A robot arm's elbow turns on axis J3 and carries the forearm's roll axis J4, which runs forward 48 mm above J3. Positions are from J3 and the middle plane.

- Cheeks on both sides, 106 mm apart.
- J3 reducer: diameter 85, back face 31 from the middle plane, register 40, eight M4 on 76. Opposite: bearing 52 × 7, outer face at 51; cables enter through it.
- J4 hub: flange 61, seat 108 ahead of J3, spigot 45.5, the reducer's M3 threads ahead of it at twelve of sixteen even steps on a 54 circle, screwed from behind. Cables leave through its middle.
- J4 motor, 40 square and 104 long, lies 62 below J4; its end may stand out at the rear. A belt joins the two and must be led on after assembly.
- End stops: pads on the cheeks, 53 to 63 from the middle plane, about 77 from J3.
- A 4 mm pin clocks the J4 reducer, 5 below J4 and 26.5 toward the bearing's side.
- To find zero: at J3, a 5 mm pin through the cheek on the bearing's side, 45 above J3; at J4, a 3 mm notch under the housing's front that lines up with one in the forearm.
- The cables are tied to an M4 post inside, behind J3.
- Peak torque: 110 N m at J3, 51 N m at J4.
- Sealed against coolant mist.
- 300 a year.

Seats face both sides, front and rear here, and a motor and a belt sit between them. A cored sand casting in A356 gives that hollow shape with 4 mm walls; the seats are then milled. Between the cheeks the housing is 102 mm wide, which leaves 2 mm to each.

The rear is open, so the motor goes in from behind onto an 8 mm thick deck. A window in the deck lets the motor's pulley through. The belt lies ahead of the deck, out of reach from the rear, so a 23 × 52 mm opening in the underside, below that pulley, is there to lead it on. A plug closes it. Six M4 threads round the rear mouth hold a cover.

A 16 mm boss on each side, 79 mm from J3, stands out to 63 mm from the middle plane and meets the stop pads. Two bosses share the blow, so the housing isn't twisted.

The part in CadQuery (millimetres):

```python
"""Elbow housing. J3 is the Z axis and the middle plane is Z = 0; X points forward and Y up."""

import math
import cadquery as cq

ELBOW_UP = 48
J4_AT = (ELBOW_UP, 0)
DRAFT = 1
STOCK = 2
WALL = 4
LEAD = 0.5  # lead-in chamfer of seats and spigots
PITCH = {3: 0.5, 4: 0.7, 5: 0.8, 6: 1, 8: 1.25, 10: 1.5}
CLEAR = {3: 3.4, 4: 4.5, 5: 5.5, 6: 6.6, 8: 9, 10: 11}
SCREW_BOSS = 5.5


def tangents(circles):
    """The straight runs of a band laid anticlockwise round circles (x, y, r); r < 0 makes a hollow curve."""
    runs = []
    for (x0, y0, r0), (x1, y1, r1) in zip(circles, circles[1:] + circles[:1]):
        normal = math.atan2(y1 - y0, x1 - x0) - math.acos((r0 - r1) / math.hypot(x1 - x0, y1 - y0))
        c, s = math.cos(normal), math.sin(normal)
        runs.append(((x0 + c * r0, y0 + s * r0), (x1 + c * r1, y1 + s * r1)))
    return runs


def contour(circles, inset=0.0, plane="XY", z=0.0):
    """The outline of that band, drawn in by inset, at height z."""
    outline = cq.Workplane(plane).workplane(offset=z)
    if len(circles) == 1:
        x, y, r = circles[0]
        return outline.moveTo(x, y).circle(r - inset)
    runs = tangents([(x, y, r - inset) for x, y, r in circles])
    outline = outline.moveTo(*runs[0][0])
    for (_, end), (following, _) in zip(runs, runs[1:] + runs[:1]):
        outline = outline.lineTo(*end).tangentArcPoint(following, relative=False)
    return outline.close()


def rounded(corners):
    """The circles that round the corners (x, y, r) of an anticlockwise polygon."""
    circles = []
    for before, (x, y, r), after in zip(corners[-1:] + corners[:-1], corners, corners[1:] + corners[:1]):
        a, b = ((cq.Vector(*p[:2]) - cq.Vector(x, y)).normalized() for p in (before, after))
        centre = cq.Vector(x, y) + (a + b).normalized() * (r / math.sin(math.acos(a.dot(b)) / 2))
        circles.append((centre.x, centre.y, math.copysign(r, b.cross(a).z)))
    return circles


def oblong(x0, y0, x1, y1, r):
    return [(x0 + r, y0 + r, r), (x1 - r, y0 + r, r), (x1 - r, y1 - r, r), (x0 + r, y1 - r, r)]


def disc(d, at=(0, 0)):
    return [(*at, d / 2)]


def ring_of(count, diameter, start=0.0, at=(0, 0)):
    return [(at[0] + diameter / 2 * math.cos(a), at[1] + diameter / 2 * math.sin(a)) for a in (math.radians(start + 360 * k / count) for k in range(count))]


def shifted(points, by):
    return [(x + by[0], y + by[1], *rest) for x, y, *rest in points]


def flipped(points):
    """The same points as seen from the other side."""
    return [(x, -y, *rest) for x, y, *rest in reversed(points)]


def pairs(*points):
    return [(x, s * y) for x, y in points for s in ((1, -1) if y else (1,))]


def slope(height, angle=DRAFT):
    return height * math.tan(math.radians(angle))


def near(z): return cq.Plane((0, 0, z), (1, 0, 0), (0, 0, 1))  # X, Y


def far(z): return cq.Plane((0, 0, -z), (1, 0, 0), (0, 0, -1))  # X, -Y


def front(x): return cq.Plane((x, 0, 0), (0, 1, 0), (1, 0, 0))  # Y, Z


def rear(x): return cq.Plane((x, 0, 0), (0, 1, 0), (-1, 0, 0))  # Y, -Z


def top(y): return cq.Plane((0, y, 0), (1, 0, 0), (0, 1, 0))  # X, -Z


def under(y): return cq.Plane((0, y, 0), (1, 0, 0), (0, -1, 0))  # X, Z


def rod(d, z0, z1, at=((0, 0),), plane="XY"):
    """A cylinder at each of the points."""
    return cq.Workplane(plane).workplane(offset=z0).pushPoints(list(at)).circle(d / 2).extrude(z1 - z0)


def block(x0, y0, z0, x1, y1, z1):
    return cq.Workplane("XY").box(x1 - x0, y1 - y0, z1 - z0, centered=False).translate((x0, y0, z0))


def prism(circles, z0, z1, inset=0.0, plane="XY"):
    return contour(circles, inset, plane, z0).extrude(z1 - z0)


def spun(profile):
    """A profile (r, z) turned about Z."""
    return cq.Workplane("XZ").polyline(profile).close().revolve(360, (0, 0, 0), (0, 1, 0))


def drafted(circles, height, edge=0.0, inset=0.0, z=0.0):
    """A contour drawn up along Z with draft, its upper edge rounded."""
    foot = contour(circles, inset, z=z).val()
    head = contour(circles, inset + slope(height), z=z + height).val()
    body = cq.Workplane(obj=cq.Solid.makeLoft([foot, head], True))
    return body.faces(">Z").edges().fillet(edge) if edge else body


def two_sided(circles, half, edge=0.0, inset=0.0):
    """The same to both sides of the parting."""
    return drafted(circles, half, edge, inset).mirror("XY", union=True)


class Holes:
    def __init__(self, face, at, d, depth):
        self.face = face
        self.at = at
        self.d = d  # diameter, or size of thread
        self.depth = depth


class Land:
    """A milled floor: all that stands on the outline, up to high, is cut away."""

    def __init__(self, face, outline, high):
        self.face = face
        self.outline = outline
        self.high = high


def placed(hole, h):
    return cq.Workplane("XY").newObject([hole.val().moved(h.face.location * cq.Location((x, y, 0))) for x, y in h.at])


def drilled(h):
    return rod(h.d, -h.depth, 0.5, h.at, h.face)


def tapped(h):
    """Threads, with the tap drill three pitches deeper."""
    core, end = (h.d - PITCH[h.d]) / 2, h.depth + 3 * PITCH[h.d]
    return placed(spun([(0, 0.5), (h.d / 2, 0.5), (h.d / 2, -h.depth), (core, -h.depth), (core, -end), (0, -end - slope(core, 20))]), h)


def bored(h):
    """Seats, each with its lead-in."""
    r = h.d / 2
    return placed(spun([(0, 0.5), (r + LEAD, 0.5), (r + LEAD, 0), (r, -LEAD), (r, -h.depth), (0, -h.depth)]), h)


def milled(land):
    return prism(land.outline, 0, land.high, plane=land.face)


class Gear:
    """Strain wave unit; its output face lies at Z = 0 and its body toward -Z."""

    def __init__(self, d, long, bolts, thread, output_bolts, output_thread, register, dowel):
        self.d = d
        self.long = long
        self.bolts = bolts
        self.thread = thread
        self.output_bolts = output_bolts
        self.output_thread = output_thread
        self.register = register
        self.dowel = dowel  # in the output, between two of its bolts


def output_dowel(d, circle, angle, depth):
    return Holes(near(0), ring_of(1, circle, angle), d, depth)


GEAR_J3 = Gear(85, 37, ring_of(8, 76, 22.5), 4, ring_of(8, 46, 22.5), 6, 40, output_dowel(4, 46, 0, 8))
J4_BOLTS = [(x, y) for x, y in ring_of(16, 54) if not -15 < x < 5]  # twelve of sixteen: a key can't reach those beside the J3 reducer's floor
GEAR_J4 = Gear(80, 32, ring_of(12, 74, 15), 3, J4_BOLTS, 3, 40, output_dowel(4, 54, 101, 6))
BEARINGS = {"6704": (20, 27, 4), "6800": (10, 19, 5), "6805": (25, 37, 7), "6808": (40, 52, 7), "6903": (17, 30, 7)}


def housing_seat(bearing):
    """The middle of N7, which stays tight in warm aluminium."""
    _, outer, wide = BEARINGS[bearing]
    return outer - (0.025 if outer > 50 else 0.02), wide


BELT_PITCH = 5
BELTS = {"J4": (240, 26, 20)}  # length, teeth of wheel and driver


def span(joint):
    long, wheel, driver = BELTS[joint]
    free, step = (long - (wheel + driver) * BELT_PITCH / 2) / 4, (wheel - driver) * BELT_PITCH / math.pi
    return free + math.sqrt(free**2 - step**2 / 8)


class Hub:
    """Z = 0 lies on the reducer's output face."""

    def __init__(self, flange, step):
        self.flange = flange  # diameter, thickness
        self.step = step  # diameter and length of a spigot behind the flange


HUB_J4 = Hub((61, 4), (45.5, 7))  # the pulley passes the spigot's seat
PLATE_100_SLOTS = pairs((-28, 12), (28, 12))  # the motor plate slides in its slots to tension the belt
ZERO_OUT, ZERO_HOLE, ZERO_BOSS = 45, 5, 12  # hole for J3's zero pin: distance from J3, diameter, and diameter of its boss
J3_FACE = 68
ELBOW_HALF, ELBOW_TOP, ELBOW_LOW, ELBOW_BACK, ELBOW_HUB = 51, 91, -62, -64, 62
NOSE_LOW, NOSE_FRONT, NOSE_HALF, NOSE_RAMP = 5, 111, 55, (80, 93)
CHIN_FRONT, CHIN_LOW, CHIN_HALF = 77, ELBOW_LOW + 0.5, 41
ELBOW_SIDE = rounded([(-100, ELBOW_LOW, 8), (ELBOW_HUB, ELBOW_LOW, 52), (ELBOW_HUB, NOSE_LOW, 8), (150, NOSE_LOW, 8), (150, ELBOW_TOP, 8), (-100, ELBOW_TOP, 8)])
CHIN = rounded([(0, CHIN_LOW, 8), (CHIN_FRONT - 16, CHIN_LOW, 7), (CHIN_FRONT, -28, 70), (CHIN_FRONT, 30, 8), (0, 30, 8)])
BOSS_AT, BOSS_R, BOSS_HIGH = (71, 35), 8, 63
ZERO_TAB, ZERO_NOTCH = (14, 8, 3), (3, 1.5)  # J4: length, half width and height of a tab on each side of the seam; its notch
ELBOW_SCREWS = pairs((-54, 43.5), (26, 44), (83, 43.5))
J4_FACE, J4_DECK, DECK_THICK = 112, 21, 8
BELT_WINDOW = oblong(J4_DECK + DECK_THICK + 2, -26, 54, 26, 10)  # in the underside, below the J4 motor's pulley
J4_MOTOR_AT = (ELBOW_UP - span("J4"), 0)
J4_DECK_WINDOW = oblong(-21, -19, 21, 19, 3)  # passes the pulley, and clears the tips of the motor's screws
J3_FLOOR = J3_FACE - GEAR_J3.long
J3_GEAR_LAND = Land(near(J3_FLOOR), disc(GEAR_J3.d + 2), 25)
J3_REGISTER = Holes(near(J3_FLOOR), [(0, 0)], GEAR_J3.register, 9)
J3_GEAR_SCREWS = Holes(near(J3_FLOOR), GEAR_J3.bolts, GEAR_J3.thread, 9)
BOSS_HOLES = [Holes(near(BOSS_HIGH), [BOSS_AT], 5, 8), Holes(far(BOSS_HIGH), flipped([BOSS_AT]), 5, 8)]
ELBOW_ZERO = Holes(far(ELBOW_HALF), flipped([(0, ZERO_OUT)]), ZERO_HOLE, 6)
J3_BEARING_SEAT = Holes(far(ELBOW_HALF), [(0, 0)], *housing_seat("6808"))
J3_BEARING_WAY = Holes(far(ELBOW_HALF), [(0, 0)], 48, 13)
NOSE_LAND = Land(front(NOSE_FRONT), oblong(-10, -70, 105, 70, 10), 6)
J4_HUB_LAND = Land(front(J4_FACE - HUB_J4.flange[1]), disc(HUB_J4.flange[0] + 1, J4_AT), 6)
J4_HUB_SEAT = Holes(J4_HUB_LAND.face, [J4_AT], HUB_J4.step[0], 12)
J4_HOLES = Holes(J4_HUB_LAND.face, shifted(flipped(GEAR_J4.output_bolts), J4_AT), CLEAR[GEAR_J4.output_thread], 12)
J4_DOWEL = Holes(J4_HUB_LAND.face, shifted(flipped(GEAR_J4.dowel.at), J4_AT), GEAR_J4.dowel.d, 9)
J4_BACK = Land(rear(101), disc(61, J4_AT), 4)
ELBOW_LAND = Land(rear(ELBOW_BACK), oblong(-75, -65, 105, 65, 10), 6)
ELBOW_COVER_SCREWS = Holes(rear(ELBOW_BACK), ELBOW_SCREWS, 4, 8)
J4_MOTOR_LAND = Land(rear(J4_DECK), shifted(oblong(-40, -23.5, 44, 23.5, 10.5), J4_MOTOR_AT), 3)
J4_PLATE_SCREWS = Holes(rear(J4_DECK), shifted(PLATE_100_SLOTS, J4_MOTOR_AT), 4, 10)
ELBOW_POST = Holes(rear(-37), [(13, 37)], 4, 7.5)
NOSE_NOTCH = Land(front(NOSE_FRONT - ZERO_TAB[0] - 1), [(NOSE_LOW - ZERO_TAB[2] + y, 0, ZERO_NOTCH[0] / 2) for y in (0, -2)], ZERO_TAB[0] + 1)


def elbow_skin():
    ends = (ELBOW_BACK - STOCK - 1, NOSE_FRONT + STOCK + 1)
    ramp = [(NOSE_RAMP[0] - 5, ELBOW_HALF - 1.5), (NOSE_RAMP[1] + 5, NOSE_HALF + 1.5), (200, NOSE_HALF + 5)]
    nose = two_sided(oblong(NOSE_RAMP[0] - 20, NOSE_LOW + 0.3, 160, ELBOW_TOP - 0.3, 8), NOSE_HALF, 4).intersect(
        cq.Workplane(top(0)).polyline(ramp + flipped(ramp)).close().extrude(100, both=True)
    )
    boss = drafted(disc(2 * BOSS_R + 0.2, BOSS_AT), BOSS_HIGH - ELBOW_HALF + 1, 1, z=ELBOW_HALF - 1)
    return (
        two_sided(ELBOW_SIDE, ELBOW_HALF, 5)
        .union(nose)
        .union(two_sided(CHIN, CHIN_HALF, 5))
        .union(two_sided(oblong(NOSE_FRONT - ZERO_TAB[0], NOSE_LOW - ZERO_TAB[2], 130, 20, 2), ZERO_TAB[1]))
        .intersect(block(ends[0], -100, -70, ends[1], 120, 70))
        .union(boss)
        .union(boss.mirror("XY"))
    )


def elbow_room():
    side, wall = ELBOW_HALF - WALL, J4_BACK.face.origin.x - STOCK
    deck = (
        block(J4_DECK - STOCK, ELBOW_LOW, -22, J4_DECK + DECK_THICK, J4_MOTOR_AT[0] + 34, J3_FLOOR - 5)
        .cut(rod(9, 0, 50, [min(J4_HOLES.at)], front(0)))
        .cut(prism(shifted(J4_DECK_WINDOW, J4_MOTOR_AT), 0, 50, plane=front(0)))
    )
    post = [(*ELBOW_POST.at[0], 5), (ELBOW_POST.at[0][0], ELBOW_HALF - 6, 5.5)]
    return (
        two_sided(ELBOW_SIDE, side, 2, WALL + 0.1)
        .union(prism(CHIN, WALL - CHIN_HALF, CHIN_HALF - WALL, WALL + 0.9))
        .intersect(block(ELBOW_BACK - 8, -100, -60, NOSE_FRONT - 6, 120, 60))
        .cut(rod(J4_BACK.outline[0][2] * 2 + 4, wall, NOSE_FRONT, [J4_AT], front(0)))
        .cut(rod(GEAR_J3.d + 12, J3_FLOOR - 6, ELBOW_HALF))
        .cut(rod(J3_BEARING_SEAT.d + 12, -ELBOW_HALF, 11 - ELBOW_HALF))
        .cut(rod(2 * BOSS_R + 6, ELBOW_HALF - 7, ELBOW_HALF, [BOSS_AT]))
        .cut(rod(2 * BOSS_R + 6, -ELBOW_HALF, 7 - ELBOW_HALF, [BOSS_AT]))
        .cut(rod(ZERO_BOSS, -11, 0, ELBOW_ZERO.at, ELBOW_ZERO.face))
        .cut(prism(post, -13, 0, plane=ELBOW_POST.face))
        .cut(rod(2 * SCREW_BOSS, -16, 10, ELBOW_SCREWS, ELBOW_LAND.face))
        .cut(deck)
        .union(prism(BELT_WINDOW, -WALL - 2, 1, plane=under(ELBOW_LOW)))
        .union(rod(GEAR_J3.d - 2, J3_FLOOR + STOCK, ELBOW_HALF + 1))
        .union(rod(J3_REGISTER.d - 2 * STOCK - 1, J3_FLOOR - 9, J3_FLOOR + 5))
        .union(rod(J3_BEARING_WAY.d - 2 * STOCK - 1, -ELBOW_HALF - 1, 13 - ELBOW_HALF))
        .union(rod(J4_HUB_SEAT.d - 2 * STOCK - 1, wall - 2, NOSE_FRONT + 8, [J4_AT], front(0)))
    )


elbow = elbow_skin().cut(elbow_room())
for land in (J3_GEAR_LAND, NOSE_LAND, J4_HUB_LAND, J4_BACK, ELBOW_LAND, J4_MOTOR_LAND, NOSE_NOTCH):
    elbow = elbow.cut(milled(land))
for holes in (J3_REGISTER, J3_BEARING_SEAT, J4_HUB_SEAT):
    elbow = elbow.cut(bored(holes))
for holes in (J3_BEARING_WAY, ELBOW_ZERO, J4_HOLES, J4_DOWEL):
    elbow = elbow.cut(drilled(holes))
for holes in (J3_GEAR_SCREWS, *BOSS_HOLES, ELBOW_COVER_SCREWS, J4_PLATE_SCREWS, ELBOW_POST):
    elbow = elbow.cut(tapped(holes))

result = elbow
```
